A robot hand turns on a standard hobby servo, and this deck holds that servo on top of three walls.

Datum: the servo's output axis, y to the rear.
- Servo: case 40 x 20 mm, its middle at (0, 10). It hangs from below with its ears against the deck's underside, and its case rises 7.5 mm above that face. Ear holes are at x = ±5, y = -14.75 and 34.75.
- Walls: 43 mm wide, 3.5 mm thick, 120° apart round (0, 7.5), the first to the front, inner faces 39 mm out. Each has slots 4 mm high, 5.8 mm wide at ±14.25 mm and 5.3 mm wide at its middle, and M3 holes at ±7 mm on the slots' centreline.

The servo can stall at 1.96 N m. About 4 N of weight rests on the deck. It must unscrew for service. We need 1,000 a year, with nothing spent on tooling.

Stall torque is the load that counts. On four screws 25.2 mm from the servo's middle it gives 1,960/(4 x 25.2) = 19 N each, or 2 MPa of bearing in a 3.5 mm sheet. I use acrylic, laser-cut.

The outline is a hexagon. Three 43 mm edges lie against the walls, and the edges between them are straight. Each wall edge has three tabs as deep as the wall, so the twist goes into the walls through tab flanks as well as screws.

The wall screws enter the deck edgewise, where a thread in acrylic would split it. A T-slot at each screw holds a square M3 nut on two ledges with round reliefs.

The window is 20.5 x 40.5 mm, 0.25 mm clear all round the case. The servo's screws pass through 3.4 mm holes, with 2.8 mm of sheet left between each hole and the window.

The part in CadQuery (millimetres):

```python
"""Deck."""

import math
import cadquery as cq

ACRYLIC = 3.5  # black cast sheet
M3_HOLE = 3.4
LEAD_IN = 0.4
PEDESTAL_Y = 7.5  # centre of the three walls
WALL_TURNS = (0, 120, 240)
WALL_R = 39  # centre to a wall's inner face
WALL_W = 43
WALL_SCREW_X = 7
WALL_TABS = [(-17, -11.5), (-2.5, 2.5), (11.5, 17)]
NUT_NECK, NUT_POCKET_W, NUT_POCKET_H, NUT_CHANNEL = 2.5, 5.8, 2.5, 7.5  # T-slot for a square M3 nut
NUT_CHANNEL_W, NUT_RELIEF_R = 3.2, 0.5  # the nut bears on the whole of both ledges, whose inner corners are round
WRIST_L = 40
WRIST_W = 20
WRIST_AXIS = 10
WRIST_EAR_PITCH = 49.5
WRIST_EAR_GAUGE = 10
WRIST_MID = WRIST_L / 2 - WRIST_AXIS
WRIST_SCREWS = [(x * WRIST_EAR_GAUGE / 2, WRIST_MID + y * WRIST_EAR_PITCH / 2) for y in (-1, 1) for x in (-1, 1)]


def swing(point, angle, origin=(0, 0)):
    """A point turned clockwise by angle, then moved to origin."""
    c, s = math.cos(math.radians(angle)), math.sin(math.radians(angle))
    return (origin[0] + point[0] * c + point[1] * s, origin[1] - point[0] * s + point[1] * c)


def t_slot(screw, neck, pocket_w, pocket_h, channel, relief):
    """Channel and nut pocket, from an edge on y = 0 toward +y; the ledges run out into round reliefs."""
    side, wall = screw / 2, pocket_w / 2
    return (
        cq.Workplane("XY")
        .moveTo(side, 0)
        .lineTo(side, neck)
        .lineTo(wall, neck)
        .threePointArc((wall + relief, neck + relief), (wall, neck + 2 * relief))
        .lineTo(wall, neck + pocket_h)
        .lineTo(side, neck + pocket_h)
        .lineTo(side, channel)
        .lineTo(-side, channel)
        .lineTo(-side, neck + pocket_h)
        .lineTo(-wall, neck + pocket_h)
        .lineTo(-wall, neck + 2 * relief)
        .threePointArc((-wall - relief, neck + relief), (-wall, neck))
        .lineTo(-side, neck)
        .lineTo(-side, 0)
        .close()
        .extrude(ACRYLIC)
    )


def tab(start, end, depth=ACRYLIC):
    """Corners of a tab through one plate, from an edge on y = 0 toward -y, with a lead-in."""
    return [(start, 0), (start, LEAD_IN - depth), (start + LEAD_IN, -depth), (end - LEAD_IN, -depth), (end, LEAD_IN - depth), (end, 0)]


def make_deck():
    edge = [(-WALL_W / 2, 0)] + [point for span in WALL_TABS for point in tab(*span)] + [(WALL_W / 2, 0)]
    corners = [swing((x, y - WALL_R), -turn, (0, PEDESTAL_Y)) for turn in WALL_TURNS for x, y in edge]
    deck = (
        cq.Workplane("XY")
        .polyline(corners)
        .close()
        .moveTo(0, WRIST_MID)  # window and holes of a standard servo
        .rect(WRIST_W + 0.5, WRIST_L + 0.5)
        .pushPoints(WRIST_SCREWS)
        .circle(M3_HOLE / 2)
        .extrude(ACRYLIC)
    )
    slot = t_slot(NUT_CHANNEL_W, NUT_NECK, NUT_POCKET_W, NUT_POCKET_H, NUT_CHANNEL, NUT_RELIEF_R)
    for turn in WALL_TURNS:
        for x in (-WALL_SCREW_X, WALL_SCREW_X):
            deck = deck.cut(
                slot.translate((x, -WALL_R, 0))
                .rotate((0, 0, 0), (0, 0, 1), turn)
                .translate((0, PEDESTAL_Y, 0))
            )
    return deck


result = make_deck()
```
